Two equal pieces, closing round a valve's drive nut from the sides, keep that nut from dropping out of the bonnet and keep the handwheel on. Design one of them; 10,000 a year. Heights are from the bonnet's flat roof.

The nut is 20 mm across and has a groove 16 mm across from 0.1 to 4.3. When the valve opens, it is pulled down with about 240 N. Nut, wheel and these pieces turn together on the roof, which is flat out to radius 19.

The wheel comes down from above last, and its underside ends at 1. Its inner skirt has a bore of 42.5 mm at the mouth and 42.2 mm higher up, with a catch groove 43.8 mm across from 14.9 to 18.4. Its hub fills the middle to radius 12.7 above 5.5. Once on, the wheel must not come off by hand. Acid fumes reach this place.

Pieces that slide in from the side need no thread or screw, and the wheel's skirt then shuts them in. Moulded PVDF is springy enough to snap and stands the fumes.

Each half is a half ring 4 mm high in the 4.2 mm groove, with a 16.2 mm bore and a 40.4 mm rim. The split faces are set back 0.2 mm, so the halves never meet before they seat.

Two fingers, 10 mm wide and about 2 mm thick at the root, rise to 17.5 mm and lean out 3 degrees, to within 0.1 mm of the skirt. Each ends in a 0.8 mm barb. Its top slopes, so the wheel pushes it in on the way down. Its underside, 15 mm up, is square and overlaps the catch by 0.7 mm, so the wheel stays on for good.

The part in OpenSCAD (millimetres):

```openscad
// Retainer half. Lies in the drive nut's groove, shut in by the handwheel's skirt; the square barbs of its two fingers lock the wheel on.
// z = 0 is its underside: on the bonnet's roof while the nut is pulled down, up to 0.3 mm above it when the valve is shut.

$fn = 180;

DRAFT = 1;
LEAN = tan(DRAFT);
PLAY = 0.2;  // a side, between mouldings
GROOVE_R = 8;
RETAINER_R = 20.2;
RETAINER_H = 4;
FINGER_W = 10;
FINGER_T = 2;
FINGER_LEAN = tan(3);
BARB = 0.8;
BARB_Z = 15;
BARB_H = 2.5;
HOOK_R = RETAINER_R + BARB_Z * FINGER_LEAN;

bore = GROOVE_R + 0.1;
inner = RETAINER_R - FINGER_T;
top = BARB_Z + BARB_H;
eps = 1;

// A solid of revolution from a straight-sided half section in the XZ plane.
module lathe(points) {
    rotate_extrude() polygon(points);
}

module fingers() {
    intersection() {
        for (a = [-45, 45])
            rotate([0, 0, a])
                translate([RETAINER_R, 0, 0])
                    linear_extrude(height = top, scale = 1 - 2 * top * LEAN / FINGER_W)
                        square(FINGER_W, center = true);
        lathe([
            [inner, 0],
            [RETAINER_R, 0],
            [HOOK_R, BARB_Z],
            [HOOK_R + BARB, BARB_Z],
            [HOOK_R + BARB, BARB_Z + 0.5],
            [HOOK_R - PLAY, top],
            [inner + top * (FINGER_LEAN + LEAN), top]
        ]);
    }
}

module ring() {
    lathe([
        [bore, 0],
        [RETAINER_R, 0],
        [RETAINER_R + RETAINER_H * FINGER_LEAN, RETAINER_H],
        [bore + RETAINER_H * LEAN, RETAINER_H]
    ]);
}

// Everything behind the drafted parting face.
module other_half() {
    rotate([90, 0, 0])
        linear_extrude(height = 3 * RETAINER_R, center = true)
            polygon([
                [PLAY - eps * LEAN, -eps],
                [PLAY + (top + eps) * LEAN, top + eps],
                [-1.5 * RETAINER_R, top + eps],
                [-1.5 * RETAINER_R, -eps]
            ]);
}

difference() {
    union() {
        fingers();
        ring();
    }
    other_half();
}
```
